- Fixed plate of two air-spaced tuning capacitors in an RF generator. One capacitor needs 21 and the other 13, so 10,200 a year.
- Datum: the rotor's axis, in mm.
- Moving plates: half-discs of radius 33, 1 thick, turning 180° from fully beside this plate to fully over it.
- Rotor hub: 12 diameter, with 14 mm shims at one end.
- Two M4 rods carry the stack, at ±28 across and 28 below the axis, with spacers of 8 outside diameter.
- Air gap to the moving plates: 0.5 in one capacitor (175 V peak), 1.5 in the other (2.3 kV peak).
- The first capacitor has 20 moving plates and must reach 1,000 pF.
- An earthed wall stands 41 to one side of the axis; the floor is 65 below.
- Current at 13.56 MHz, dry moving air.

Capacitance comes first. A plate 68 × 34 mm covers the whole half-disc with 1 mm to spare, except for a notch of 8.5 mm radius round the hub. The overlap is π/2 × (33² − 8.5²) = 1,600 mm². On 40 faces at 0.5 mm, that gives 1,130 pF.

The notch leaves 2.5 mm to the hub and 1.5 mm to the shims, no less than the wider plate gap. One shape therefore serves both capacitors, and the spacers set the gap.

At 10,200 a year a compound die pays. It cuts outline and both 4.1 mm rod holes in one stroke, so the holes lie true to the notch and the plate stays flat. Flatness matters with a 0.5 mm gap.

Aluminium 5052, 1 mm thick, conducts well and needs no plating here. All corners have a 2 mm radius, and tumbling removes the burrs, since a sharp point would start a flashover.

The part in OpenSCAD (millimetres):

```openscad
// Stator plate.

$fn = 96;

BLADE_T = 1;
BLADE_CORNER = 2;
STATOR_W = 68;
STATOR_H = 34;
STATOR_NOTCH = 8.5;
ROD_AT = 28;
ROD_HOLE = 4.1;
RODS = [[-ROD_AT, -ROD_AT], [ROD_AT, -ROD_AT]];
eps = 0.01;

module outline() {
    offset(r = BLADE_CORNER)
        offset(delta = -BLADE_CORNER)
            difference() {
                translate([-STATOR_W / 2, -STATOR_H])
                    square([STATOR_W, STATOR_H]);
                circle(r = STATOR_NOTCH);
            }
}

module blade() {
    difference() {
        linear_extrude(height = BLADE_T)
            outline();
        for (p = RODS)
            translate([p[0], p[1], -eps])
                cylinder(h = BLADE_T + 2 * eps, d = ROD_HOLE);
    }
}

blade();
```
